Design the link between a SCARA's shoulder and elbow. Datum: shoulder axis, z 0 at the link's underside; elbow axis at x -300.

- Shoulder output, Ø63, from below onto z 9: eight M8 from 0° on a 42 circle, 4 mm dowel at radius 26, 22.5°.
- Elbow output, Ø52, from above onto z 49: eight M6 from 0° on a 32 circle, dowel at radius 21.5, -22.5°.
- Stop buffer underneath at x -86: tongue 16 × 20, from z -5 to -13.
- Two M10 stop screws at (-229.8, ±15.9), heads up to z 56.5.
- Setting pins pass down at (-59.9, 16) and up at (-329, 29).
- Ø100 lids cover the output screws.

Fixed below: Ø147 ring up to z -3, Ø86 case up to z 6. The outer arm turns at z 52. Loads: 77 N m tilting and 125 N m turning at the shoulder, 70 N m at the elbow. Light, indoors, 1,200 a year.

A light link with two precise seats, made 1,200 times a year, suits a gravity die casting in A356, milled from both sides and painted. The outside leans in above and below a slanted crease, which is where the die parts.

It is 51 mm high, 1 mm under the lowest part of the outer arm that passes over it. Between the hubs it is hollow and open underneath, so the bays need no cores: a 5 mm roof, and side walls that grow from 5 mm at the open edge to between 9.5 and 11 mm at the crease, with two cross ribs and two diagonals, 4.5 mm at the open edge, against twist.

The output screws sit in wells, open on top at the shoulder and underneath at the elbow, so each joint is bolted from its free side. The decks under their heads are 14 mm for M8 and 12 mm for M6. A 2 mm deep pilot centres each output, and the dowel only clocks it.

Under the stop screws the roof is 21 mm thick. With the M10 heads sunk 4.5 mm, that leaves 16.5 mm of thread. The buffer's tongue is cast on, on a wider root.

The model, in CadQuery:

```python
"""Inner arm."""

import math
import cadquery as cq

INNER_LINK = 300
J2_RANGE = 142
OVERRUN = 1.5
PITCH = {3: 0.5, 4: 0.7, 5: 0.8, 6: 1, 8: 1.25, 10: 1.5}
TAP_DRILL = {3: 2.5, 4: 3.3, 5: 4.2, 6: 5, 8: 6.8, 10: 8.5}
CLEAR = {3: 3.4, 4: 4.5, 5: 5.5, 6: 6.6, 8: 9}
RUN_OUT = 2.5  # pitches of drilled hole under a blind thread
LEAD_IN = 0.5
PIN_D = 4
PIN_L = 10
REAM_STOCK = 0.2
SCREW_HEADS = {"ISO4762": {3: (5.5, 3, 2.5), 4: (7, 4, 3), 5: (8.5, 5, 4), 6: (10, 6, 5), 8: (13, 8, 6), 10: (16, 10, 8)}}
BASE_TOP = 159
RING_SPIGOT_H = 3
RING_CIRCLE = 124
RING_PIN_ANGLE, ZERO_BOSS_R, ZERO_GUIDE_D, ZERO_LAND = 165, 6, 6, 14  # a pin through the inner arm into the ring's dowel slot sets J1 to zero
LUG, LUG_ROOT, BUFFER = (16, 20), (20, 24), (20, 42)  # along and across the arm
STOP_SCREW = 10
STOP_SINK_D = 16.5
STOP_PAD = (56, 21)
J1_STOP = dict(lug=86, lug_h=13, buffer_h=8)
J2_STOP = dict(circle=72, sink=4.5, swing=J2_RANGE)
GEAR_BOLTS = 8
J1_GEAR = dict(height=26, out=63, out_circle=42, out_pin=26, out_screw=8, arm_deck=14)
J2_GEAR = dict(height=22, out=52, out_circle=32, out_pin=21.5, out_screw=6, arm_deck=12)
ARM_Z, ARM_H = 173, 51
ARM_BOTTOM_R, ARM_CREASE_R, ARM_TOP_R, ARM_CREASE_Z, ARM_EDGE = (60, 53), (63, 59), (56, 53), (32.5, 16.5), 5
ARM_WALL, ARM_RIB, ARM_HUB_R, ARM_POCKET_D, CORE_DRAFT, CAST_FILLET = 5, 4.5, 53, 92, 2, 3
ARM_CROSS_X, NECK_RECESS_D, NECK_RECESS, DIMPLE_D, DIMPLE = -159, 90, 7, 17, 4.5
LID_D, LID_SINK, LID_CIRCLE, LID_TAP, LID_BOSS_D = 100, 3.5, 90, 6, 10
FRAME_Z = 231
GEAR_SEAT = 13
ELBOW_ZERO = (-29, 29)


def polar(radius, degrees):
    return (radius * math.cos(math.radians(degrees)), radius * math.sin(math.radians(degrees)))


def bolt_circle(d, count, start=0):
    return [polar(d / 2, start + 360 * k / count) for k in range(count)]


def stop_places(stop):
    angle = 180 - stop["swing"] - OVERRUN - math.degrees(math.asin((BUFFER[1] + SCREW_HEADS["ISO4762"][STOP_SCREW][0]) / 2 / stop["circle"]))
    return [polar(stop["circle"], side * angle) for side in (-1, 1)]


def output_holes(gear):
    return bolt_circle(gear["out_circle"], GEAR_BOLTS)


def output_pin(gear):
    return polar(gear["out_pin"], (180 if gear is J1_GEAR else -180) / GEAR_BOLTS)


J1_GEAR_Z = BASE_TOP - RING_SPIGOT_H
J1_FACE = J1_GEAR_Z + J1_GEAR["height"] - ARM_Z  # the output faces, from the inner arm's underside
J2_FACE = FRAME_Z + GEAR_SEAT - J2_GEAR["height"] - ARM_Z
LID_HOLES = bolt_circle(LID_CIRCLE, 4)
RING_PIN = polar(RING_CIRCLE / 2, RING_PIN_ANGLE)


def facing(way, x, y, z):
    """The plane at a point that looks up (1) or down (-1)."""
    return cq.Plane((x, y, z), (1, 0, 0), (0, 0, way))


def bore(plane, d, depth, places=((0, 0),)):
    """A round tool at each place, going in against the plane's normal."""
    return cq.Workplane(plane).pushPoints(list(places)).circle(d / 2).extrude(-depth)


def seat(plane, d, depth):
    """A bore with a lead-in chamfer."""
    lead_in = cq.Solid.makeCone(d / 2 + LEAD_IN, d / 2, LEAD_IN, plane.origin, plane.zDir * -1)
    return bore(plane, d, depth).union(cq.Workplane(obj=lead_in))


def tapped(plane, size, depth, places=((0, 0),)):
    return bore(plane, size, depth, places).union(bore(plane, TAP_DRILL[size], depth + RUN_OUT * PITCH[size], places))


def reamed(plane, d, depth):
    return bore(plane, d, depth).union(bore(plane, d - REAM_STOCK, depth + 1))


def drafted(outline, z0, z1, angle, radius=0):
    """A prism over a flat outline that narrows from z0 to z1, with the edge at z1 rounded."""
    prism = cq.Workplane("XY").add(outline).toPending().extrude(z1 - z0, taper=angle)
    if radius:
        prism = prism.faces(">Z" if z1 > z0 else "<Z").edges().fillet(radius)
    return prism.translate((0, 0, z0))


def corners(face):
    """The vertices at which an outline turns sharply."""
    ends = [(edge.positionAt(t), edge.tangentAt(t)) for edge in face.Edges() for t in (0, 1)]
    sharp = []
    for v in face.Vertices():
        a, b = [way for at, way in ends if (at - v.Center()).Length < 1e-4]
        if abs(a.dot(b)) < 0.999:
            sharp.append(v)
    return sharp


def rounded(face, radius):
    """The outline of a face with its sharp corners filleted."""
    return face.fillet2D(radius, corners(face)).outerWire()


def disc(radius, x=0, y=0):
    return cq.Wire.makeCircle(radius, cq.Vector(x, y, 0), cq.Vector(0, 0, 1))


def pad(size, x=0, radius=CAST_FILLET):
    return cq.Workplane("XY").center(x, 0).rect(size[0] - 2 * radius, size[1] - 2 * radius).offset2D(radius).val()


def lug(stop):
    """The tongue that carries the buffer, under its arm."""
    return drafted(pad(LUG, -stop["lug"]), stop["buffer_h"] - stop["lug_h"], -stop["lug_h"], CORE_DRAFT)


def link_outline(radii, heights=(0, 0)):
    """The arm's outline through two round ends, on a plane that may climb toward the shoulder."""
    lean = 90 + math.degrees(math.asin((radii[0] - radii[1]) / INNER_LINK))
    ax, ay = polar(radii[0], lean)
    bx, by = polar(radii[1], lean)
    bx -= INNER_LINK
    return (
        cq.Workplane(crease_plane(heights))
        .moveTo(ax, -ay)
        .threePointArc((radii[0], 0), (ax, ay))
        .lineTo(bx, by)
        .threePointArc((-INNER_LINK - radii[1], 0), (bx, -by))
        .close()
        .val()
    )


def crease_plane(heights=ARM_CREASE_Z):
    return cq.Plane((0, 0, heights[0]), (INNER_LINK, 0, heights[0] - heights[1]), (heights[1] - heights[0], 0, INNER_LINK))


def inner_arm_body():
    """The outside: both halves lean in from a slanted crease, where the die parts."""
    sections = [link_outline(ARM_BOTTOM_R), link_outline(ARM_CREASE_R, ARM_CREASE_Z), link_outline(ARM_TOP_R, (ARM_H, ARM_H))]
    x, (length, width) = -J1_STOP["lug"], LUG_ROOT
    root = cq.selectors.BoxSelector((x - length / 2 - 1, -width / 2 - 1, -1), (x + length / 2 + 1, width / 2 + 1, 1), boundingbox=True)
    return (
        cq.Workplane(obj=cq.Solid.makeLoft(sections, True))
        .faces(">Z").edges().fillet(ARM_EDGE)
        .union(drafted(pad(LUG_ROOT, x), 0, J1_STOP["buffer_h"] - J1_STOP["lug_h"], CORE_DRAFT))
        .edges(root).fillet(CAST_FILLET / 2)
        .union(lug(J1_STOP))
    )


def inner_arm_pockets():
    """Bays between the hubs, open underneath and parted by two cross ribs and two diagonals. The roof is thick under the elbow's stop screws."""
    half = ARM_BOTTOM_R[0] - ARM_WALL
    bays = (
        cq.Sketch()
        .face(link_outline([r - ARM_WALL for r in ARM_BOTTOM_R]))
        .push([(-INNER_LINK / 2, 0)])
        .rect(INNER_LINK - 2 * ARM_HUB_R * 0.7, 3 * half, mode="i")
        .push([cq.Location((0, 0, 0)), cq.Location((-INNER_LINK, 0, 0), (0, 0, 180))])
        .circle(ARM_HUB_R, mode="s")
        .push([(-J1_STOP["lug"], 0), (J1_STOP["lug"] - INNER_LINK, 0)])
        .rect(ARM_RIB, 3 * half, mode="s")
        .push([(ARM_CROSS_X, 0)])
        .rect(4 * half, ARM_RIB, angle=-45, mode="s")
        .rect(4 * half, ARM_RIB, angle=45, mode="s")
        .reset()
        .face(pad((LUG_ROOT[0] + 3.5, LUG_ROOT[1] + 3.5), -J1_STOP["lug"], CAST_FILLET + 1), mode="s")
        .push([polar(RING_CIRCLE / 2 - ZERO_BOSS_R, RING_PIN_ANGLE)])
        .slot(2 * ZERO_BOSS_R, 2 * ZERO_BOSS_R, angle=RING_PIN_ANGLE, mode="s")
        .reset()
    )
    elbow_bay, *others = sorted(bays.faces().vals(), key=lambda f: f.Center().x)
    flanks = (
        cq.Sketch()
        .face(elbow_bay.outerWire())
        .push([(-INNER_LINK, 0)])
        .rect(INNER_LINK, STOP_PAD[0], mode="s")
        .reset()
    )
    tops = [(elbow_bay, ARM_H - STOP_PAD[1]), *((bay, ARM_H - ARM_WALL) for bay in [*flanks.faces().vals(), *others])]
    return [drafted(rounded(bay, CAST_FILLET + 2), -0.5, top, CORE_DRAFT, CAST_FILLET) for bay, top in tops]


def screw_pockets(stock=0):
    """The wells over the reducers' screws: from above at the shoulder, from below at the elbow."""
    bosses = [cq.Location((x, y, 0), (0, 0, math.degrees(math.atan2(y, x)))) for x, y in LID_HOLES]
    well = cq.Sketch().circle(ARM_POCKET_D / 2).push(bosses).circle(LID_BOSS_D / 2, mode="s").reset()
    outline = rounded(well.faces().vals()[0], CAST_FILLET + 2)
    return [
        drafted(outline, ARM_H + 2, J1_FACE + J1_GEAR["arm_deck"] + stock, CORE_DRAFT, CAST_FILLET),
        drafted(outline, -1, J2_FACE - J2_GEAR["arm_deck"] - stock, CORE_DRAFT, CAST_FILLET).translate((-INNER_LINK, 0, 0)),
    ]


def spot_d(gear):
    return SCREW_HEADS["ISO4762"][gear["out_screw"]][0] + 1


def dimples():
    """Cast into each pilot's floor, round the hole that holds the arm on the mill."""
    return [
        drafted(disc(DIMPLE_D / 2), 0, J1_FACE + DIMPLE, 2 * CORE_DRAFT, 1.5),
        drafted(disc(DIMPLE_D / 2, -INNER_LINK), ARM_H + 2, J2_FACE - DIMPLE, 2 * CORE_DRAFT, 1.5),
    ]


arm = inner_arm_body()
for pocket in [*inner_arm_pockets(), *screw_pockets(1), *dimples()]:
    arm = arm.cut(pocket)
arm = arm.cut(bore(facing(-1, 0, 0, 0), NECK_RECESS_D, NECK_RECESS))

# Each end: the output's pilot on one side, the screws' seat and the lid on the other
for gear, x, way, face, depth, lid in (
    (J1_GEAR, 0, -1, J1_FACE, J1_FACE - NECK_RECESS, ARM_H),
    (J2_GEAR, -INNER_LINK, 1, J2_FACE, ARM_H - J2_FACE, 0),
):
    mouth = facing(way, x, 0, face + way * depth)
    deck = facing(way, x, 0, face - way * gear["arm_deck"])
    through = depth + gear["arm_deck"] + 2
    pin_x, pin_y = output_pin(gear)
    arm = (
        arm.cut(seat(mouth, gear["out"], depth))
        .cut(bore(mouth, CLEAR[6], through))
        .cut(bore(mouth, CLEAR[gear["out_screw"]], through, output_holes(gear)))
        .cut(bore(deck, spot_d(gear), 2, output_holes(gear)))
        .cut(reamed(facing(way, x + pin_x, pin_y, face), PIN_D, PIN_L / 2))
        .cut(bore(facing(-way, x, 0, lid), LID_D + 1, LID_SINK))
        .cut(tapped(facing(-way, x, 0, lid + way * LID_SINK), 3, LID_TAP, LID_HOLES))
    )

elbow_top = facing(1, -INNER_LINK, 0, ARM_H)
ring_pin_top = facing(1, *RING_PIN, ARM_H)
arm = (
    arm.cut(bore(elbow_top, STOP_SCREW, STOP_PAD[1], stop_places(J2_STOP)))
    .cut(bore(elbow_top, STOP_SINK_D, J2_STOP["sink"], stop_places(J2_STOP)))
    .cut(bore(elbow_top, PIN_D, ARM_H - J2_FACE + J2_GEAR["arm_deck"] + CAST_FILLET + 1, [ELBOW_ZERO]))
    .cut(bore(ring_pin_top, PIN_D, ARM_H))
    .cut(reamed(ring_pin_top, ZERO_GUIDE_D, ARM_H - ZERO_LAND))
)

result = arm
```
